This part carries one side of a 3,000 kg beam trolley: it links two wheels above a beam's flange to a cross plate below it. Sizes are for the narrowest setting, from the trolley's middle plane and the plate's underside.
- The plate rests on this part. It is 101.6 mm wide, its lower edges chamfered 2 mm.
- Two M14 bolts, 96 mm apart, enter nuts that slide from 18 to 36 mm out.
- The inner face stands 56 mm out, with the nuts at 36, and up to 74 mm at wider settings, with the nuts anywhere.
- Two axles, 132 mm apart, rise 8 degrees toward the middle. Their 37 mm shoulders seat 60.9 mm out and 91.4 mm up; M24 tails pass through to 36 mm nuts.
- A 50.8 mm boss turns at the middle.
- Load: 14.7 kN up and 2.1 kN outward, 23.4 mm out and 44 mm up; 1.5 times at proof.
- 600 a year, both hands.

The load sits well inside the upright wall, so this part is mostly in bending. An angle puts solid rolled steel at the corner where a fabricated part would have a weld. I use S355, 200 mm long. The upright leg is 13 mm thick and takes about 650 N m above the root fillet, 116 MPa. The level leg is 11 mm thick and takes about 490 N m, 121 MPa. Both stay below yield at proof.

The upper part of the leg leans 8 degrees, so that the axle shoulders seat square. It is milled from an angle with a 19.05 mm wall, and the outside of the toe runs upright again to stay within that wall. The axle holes are countersunk for the radius under the shoulder.

The level leg has two rows of 15 mm holes: the outer row for the narrowest setting, the inner row for all wider ones. A 64 mm round cutout clears the boss by 6.6 mm. The piece is symmetrical along its length, so it fits either side.

The model, in CadQuery:

```python
"""Side frame. The heel lies along y; the level leg points to +x and the upright leg to +z, as it hangs on the beam."""

from math import cos, radians, sin
import cadquery as cq

WIDTH = 138  # over both frames at their narrowest: 112 inside takes an I 240 with 3 play a side
LENGTH = 200
LEVEL_T, WALL, CANTED_T = 11, 13, 12  # of the level leg, the upright leg and its canted part
LEVEL_LEG = 67
STRAIGHT_LEG = 74  # from the heel to the bend in the outer face
CANTED_LEG = 51  # from the bend to the toe
CANT = 8
FLARE = 6.05  # past the nuts the toe's outside runs straight on, within the 19.05 wall of the rolled angle
ROOT_R = 6.35
TOE_R = 4
CORNER_LONG, CORNER_HIGH = 24, 14  # the toe's corners are cut off
CUTOUT_D = 64
BOLT_X, BOLT_Y = 36, 48  # from the middle of the trolley
WIDTH_STEP = 18  # from the outer to the inner bolt holes
BOLT_HOLE = 15
AXLE_UP = 27  # from the bend to the axles
WHEELBASE = 132
AXLE_HOLE, AXLE_SINK = 24.5, 26.2
SLOT_X = BOLT_X - WIDTH_STEP / 2
SIN, COS = sin(radians(CANT)), cos(radians(CANT))


def on_leg(up, inward):
    """x and z of a point of the canted leg, from the bend in its outer face."""
    return inward * COS - up * SIN, STRAIGHT_LEG + up * COS + inward * SIN


AXLE_X, AXLE_Z = on_leg(AXLE_UP, CANTED_T)
LEG_FACE = cq.Plane(origin=(AXLE_X, 0, AXLE_Z), xDir=(0, 1, 0), normal=(COS, 0, SIN))  # the canted inner face, between the axles

toe = CANTED_LEG - AXLE_UP
toe_x, toe_z = on_leg(CANTED_LEG, CANTED_T)

frame = (
    cq.Workplane("XZ")
    .polyline([
        (0, 0), (LEVEL_LEG, 0), (LEVEL_LEG, LEVEL_T), (WALL, LEVEL_T), on_leg((CANTED_T * COS - WALL) / SIN, CANTED_T),
        on_leg(CANTED_LEG, CANTED_T), on_leg(CANTED_LEG, (CANTED_LEG * SIN - FLARE) / COS), on_leg(FLARE / SIN, 0), on_leg(0, 0),
    ])
    .close()
    .extrude(LENGTH / 2, both=True)
    .edges(cq.selectors.NearestToPointSelector((WALL, 0, LEVEL_T)))
    .fillet(ROOT_R)
    .edges(
        cq.selectors.NearestToPointSelector((LEVEL_LEG, 0, LEVEL_T))
        + cq.selectors.NearestToPointSelector((toe_x, 0, toe_z))
    )
    .fillet(TOE_R)
)

corner = (
    cq.Workplane(LEG_FACE)
    .polyline([(LENGTH / 2, toe - CORNER_HIGH), (LENGTH / 2, toe), (LENGTH / 2 - CORNER_LONG, toe)])
    .close()
    .extrude(-CANTED_T)
)
frame = frame.cut(corner).cut(corner.mirror("XZ"))

frame = (
    frame.copyWorkplane(cq.Workplane(LEG_FACE))
    .rarray(WHEELBASE, 1, 2, 1)
    .cskHole(AXLE_HOLE, AXLE_SINK, 90)
)

cutout = cq.Workplane("XY").center(WIDTH / 2, 0).circle(CUTOUT_D / 2).extrude(LEVEL_T)
bolt_holes = (
    cq.Workplane("XY")
    .center(WIDTH / 2 - SLOT_X, 0)
    .rarray(WIDTH_STEP, 2 * BOLT_Y, 2, 2)
    .circle(BOLT_HOLE / 2)
    .extrude(LEVEL_T)
)

result = frame.cut(cutout).cut(bolt_holes)
```
